Please design the block that carries the idler shaft of a belt slide. It hangs on an end plate, inside a channel 58 wide with an extruded floor at height 6.5. Axes: x from the end plate's face, y across from the middle, z up from the base's underside, all mm.

- End plate: M4 screws at y ±19, z 14 and 58; 3 mm dowels at y ±11, z 16.
- Shaft along y at x 24, z 44.5. Two bearings, 32 outside and 10 wide, at y -20.5 to -10.5 and 12 to 22.
- Pulley between them, 28 across. The belt leaves toward +x, 15 wide and 27.8 high over both runs.
- Two bumpers, 12.5 across at the tip, stop against it at x 48.5, y ±17, z 47.
- A cover lies on it at z 65, with M3 screws at x 4.75, y ±13.5.

Belt pull is up to 410 N; an overrun brings 1.7 kN. We make 1,000 a year.

Both bearings must be in line, so one 32 mm bore, cut from one side, holds them. It stops at a 2 mm shoulder behind the far bearing. A circlip groove closes it in front of the near one, with 2.2 mm of metal left outside the groove. That makes the block 48 wide.

It is milled from 6061-T6 bar: the shape is a plain box with one bore and one window, and at least 7.6 mm of metal between the bumpers and the bore with its groove.

The belt's window is 19 x 33, which gives 2 mm beside the belt and 2.6 above and below. It can't be much wider, as the bumpers' tips start 1.25 mm beyond it.

The underside is at 7, 0.5 above the floor. The dowels then set the shaft's height, not an extruded surface. The plate's threads are 8.5 deep and end short of the bore.

The model, in build123d:

```python
"""Idler block."""

from build123d import *

PITCH = {3: 0.5, 4: 0.7, 5: 0.8, 6: 1}  # metric coarse
RUN_OUT = 3  # pitches of drilled hole under a blind thread
DOWEL_D, DOWEL_L = 3, 10  # ISO 2338
DOWEL_TIGHT = DOWEL_D - 0.03
DOWEL_IN = DOWEL_L / 2
LEAD_IN = 0.5
FLOOR = 6.5
SHAFT_Z = 44.5
MAIN_FACE = 17
MAIN_FLANGE = 1.5
WINDOW_W, WINDOW_H, WINDOW_R, WINDOW_SHORT = 19, 33, 4.5, 3  # the belt's way into the bore; it ends short of the axis
BEARING_D = 32
BEARING_W = 10
SHIM_T = 0.5
COLLAR_L = 2
COLLAR_FROM = MAIN_FACE / 2 + MAIN_FLANGE
NEAR_IN, FAR_IN = COLLAR_FROM + SHIM_T, COLLAR_FROM + COLLAR_L  # the bearings' faces, from the belt's middle
NEAR_OUT, FAR_OUT = NEAR_IN + BEARING_W, FAR_IN + BEARING_W
SHOULDER_D = 27
BORE_GROOVE_D = 33.7
BORE_GROOVE_W = 1.3
IDLER_X = 24
IDLER_L, IDLER_W, COVER_Z = 48.5, 48, 65
IDLER_SCREWS = [(y, z) for y in (-19, 19) for z in (14, 58)]
IDLER_DOWELS = [(y, 16) for y in (-11, 11)]
IDLER_DEEP = 8.5
BLOCK_Z = FLOOR + 0.5  # the block stands clear of the extruded floor
COVER_HOLE_IN, COVER_HOLE_Y, COVER_DEEP = 4.75, 13.5, 7  # M3 for the top cover
HOUSING_NEAR = -IDLER_W / 2
X, Y, Z = Vector(1, 0, 0), Vector(0, 1, 0), Vector(0, 0, 1)
SIDES = (-1, 1)
RISING = (Align.CENTER, Align.CENTER, Align.MIN)
COVER_HOLES = [(COVER_HOLE_IN, s * COVER_HOLE_Y) for s in SIDES]


def at_x(x, pattern):
    return [(x, y, z) for y, z in pattern]


def at_z(z, pattern):
    return [(x, y, z) for x, y in pattern]


def facing(points, way):
    return [Plane(point, z_dir=way).location for point in points]


def drill(points, way, d, depth):
    with Locations(*facing(points, way)):
        Cylinder(d / 2, depth, align=RISING, mode=Mode.SUBTRACT)


def tap(points, way, m, depth):
    """A blind thread, with the drilled hole under it."""
    drill(points, way, m, depth)
    drill(points, way, m - PITCH[m], depth + RUN_OUT * PITCH[m])


def lead_in(points, way, d):
    with Locations(*facing(points, way)):
        Cone(d / 2 + LEAD_IN, d / 2, LEAD_IN, align=RISING, mode=Mode.SUBTRACT)


def bearing_bore(x, z):
    """Seats for two 6201 bearings: they go in from the near side up to a shoulder, and a DIN 472 ring closes the bore."""
    mouth = [(x, HOUSING_NEAR, z)]
    drill(mouth, Y, SHOULDER_D, IDLER_W)
    drill(mouth, Y, BEARING_D, FAR_OUT - HOUSING_NEAR)
    drill([(x, -NEAR_OUT, z)], -Y, BORE_GROOVE_D, BORE_GROOVE_W)
    lead_in(mouth, Y, BEARING_D)


with BuildPart() as block:
    with Locations((IDLER_L / 2, 0, BLOCK_Z)):
        Box(IDLER_L, IDLER_W, COVER_Z - BLOCK_Z, align=RISING)
    bearing_bore(IDLER_X, SHAFT_Z)
    with BuildSketch(Plane.YZ.offset(IDLER_X + WINDOW_SHORT)):
        with Locations((0, SHAFT_Z)):
            RectangleRounded(WINDOW_W, WINDOW_H, WINDOW_R)
    extrude(amount=IDLER_L, mode=Mode.SUBTRACT)
    tap(at_x(0, IDLER_SCREWS), X, 4, IDLER_DEEP)
    drill(at_x(0, IDLER_DOWELS), X, DOWEL_TIGHT, DOWEL_IN + 1)
    tap(at_z(COVER_Z, COVER_HOLES), -Z, 3, COVER_DEEP)
    lead_in(at_z(COVER_Z, COVER_HOLES), -Z, 3)

result = block.part
```
